- Brings nitrogen into a flask, bubbling near the bottom or blowing above the liquid. The depth is set by sliding.
- Datum: the mouth of the flask's neck. Along this part's axis the bottom is 176 mm below.
- It slides through an adapter and a cap with 8 mm holes; the cap's top is 40 mm above the datum. An O-ring of 6.3 mm bore and 2.4 mm cord seals on it and should be stretched slightly.
- A hose of 6 mm bore goes on the top, and needs 20 mm or more with the tube right down.
- Flow: 1 L/min or more from 80 mbar, through up to 130 mm of liquid, in small bubbles.
- The hose may pull sideways with 1.5 N at the top, when the lower end is 122 mm below the datum.
- Solvents, 0 to 110 °C; 2,000 a year.

A smooth, round sliding surface that solvents don't touch is what drawn borosilicate tube offers as it comes. At 6.5 mm diameter it stretches the O-ring by 3% and takes the hose.

Length is a sum: 176 mm down, 40 mm up to the cap's top, and the rest for the hose. At 265 mm there are 49 mm left for it at full depth.

The wall is 1.5 mm because of the hose. In the setting given, the top stands 103 mm above the cap, and 1.5 N gives 1.5 × 103/24.7 = 6.3 MPa. That is close to the 7 MPa that I allow, so a heavy hose needs its own support.

For small bubbles the lower 28 mm are drawn out to a tip of 2.6 mm with a 1.2 mm bore. With 67 mbar left after the liquid's head, it passes about 0.6 × 108 m/s × 1.13 mm² = 73 mL/s, over 4 L/min. The top is fire-polished, so it doesn't cut the hose.

The part in build123d (millimetres):

```python
"""Inlet tube. z runs up from its lower end, not from the mouth of the flask's neck."""

from build123d import *

TUBE_D, TUBE_WALL, TUBE_L, TUBE_TIP_D, TUBE_TIP_BORE, TUBE_DRAW = 6.5, 1.5, 265, 2.6, 1.2, 28
TUBE_EDGE = 0.4  # fire-polished, where the hose goes on


def section(profile):
    """Half a section through corners (r, z). (r, z, R) is rounded; (r, z, R, rm, zm) is reached by an arc through (rm, zm)."""
    with BuildSketch() as sketch:
        with BuildLine():
            for a, b in zip(profile, profile[1:] + profile[:1]):
                if b[3:]:
                    ThreePointArc(a[:2], b[3:], b[:2])
                else:
                    Line(a[:2], b[:2])
        make_face()
        for corner in profile:
            if any(corner[2:3]):
                fillet(sketch.vertices().sort_by_distance(corner[:2])[0], corner[2])
    return sketch.face()


def turned(profile, place=Location()):
    """The solid of a profile about the z axis of place."""
    return Solid.revolve(section(profile).moved(Plane.YZ.location), 360, Axis.Z).moved(place)


TUBE_PROFILES = [[(0, 0), (tip, 0), (r, TUBE_DRAW, 60), (r, TUBE_L, edge), (0, TUBE_L)]
                 for tip, r, edge in ((TUBE_TIP_D / 2, TUBE_D / 2, TUBE_EDGE), (TUBE_TIP_BORE / 2, TUBE_D / 2 - TUBE_WALL, 0))]

outside, inside = TUBE_PROFILES
with BuildPart() as tube:
    add(turned(outside))
    add(turned(inside), mode=Mode.SUBTRACT)

result = tube.part
```
